Eight of these hold a cryocooler's motor housing shut, so 3,200 are needed a year. At 26 bar the helium pushes the end cover off with 18.8 kN, shared equally. We want a factor of at least 1.5 on yield.

Take the seat under the head as zero. The head lies in a pocket 9.5 mm in diameter and 5.5 mm deep, and must not stand out of it, because another part covers the pocket. From the seat the bolt passes a 5.5 mm hole, 4.5 mm long, and then runs in the open beside the housing. At 124.5 mm it enters an M5 thread in the aluminium cover, which is 24 mm thick. It is tightened from the head end. The surroundings are room air, with an occasional bake at 70 °C.

Stock M5 socket screws are not sold this long, so the bolt is made for the job. At 3,200 a year it is cold headed from wire and the thread is rolled. Turning it from 8.5 mm bar would cut away 65% of the metal along the shank. The head needs only about 2.5 diameters of wire, a short upset.

Each bolt carries 18.8 / 8 = 2.35 kN. On the thread's 14.2 mm² that is 166 MPa. Cold-worked 304 yields at about 450 MPa, a factor of 2.7, and it needs no plating in room air.

The shank is 140 mm long, which puts 15.5 mm of thread in the aluminium, three diameters. The thread is 19 mm long and so starts 3.5 mm before the cover; the bolt cannot run out of thread before it clamps. The head is 8.5 mm wide and 5 mm high, 0.5 mm below the pocket's edge, with a 4 mm hexagon socket.

The part in build123d (millimetres):

```python
"""Tie bolt. Longer than M5 socket screws are sold."""

from math import cos, radians, sin
from build123d import *

TIE_D = 5
TIE_L = 140
SOCKET_HEAD = {4: (7, 3), 5: (8.5, 4), 6: (10, 5)}  # head and key of ISO 4762
UP = Align.CENTER, Align.CENTER, Align.MIN


def circle_of(d, count, start=0):
    return [(d / 2 * cos(a), d / 2 * sin(a)) for a in (radians(start + 360 * i / count) for i in range(count))]


def disc(d, z0, z1, mode=Mode.ADD):
    with Locations((0, 0, z0)):
        Cylinder(d / 2, z1 - z0, align=UP, mode=mode)


def hexagon(flats, z0, z1, mode=Mode.ADD):
    corners = [(x, y, z0) for x, y in circle_of(flats / cos(radians(30)), 6)]
    add(Solid.extrude(Face(Wire.make_polygon(corners)), (0, 0, z1 - z0)), mode=mode)


def rims(part, *places):
    """The circular edges about z that lie at the given (diameter, height)."""
    return [e for e in part.edges().filter_by(GeomType.CIRCLE) for d, z in places
            if abs(e.radius - d / 2) < 1e-4 and (e.arc_center - Vector(0, 0, z)).length < 1e-4]


d = TIE_D
length = TIE_L

head, key = SOCKET_HEAD[d]
with BuildPart() as p:
    disc(d, -length, 0)
    disc(head, 0, d)
    chamfer(rims(p, (head, d), (d, -length)), 0.5)
    hexagon(key, 0.45 * d, d, Mode.SUBTRACT)

result = p.part
```
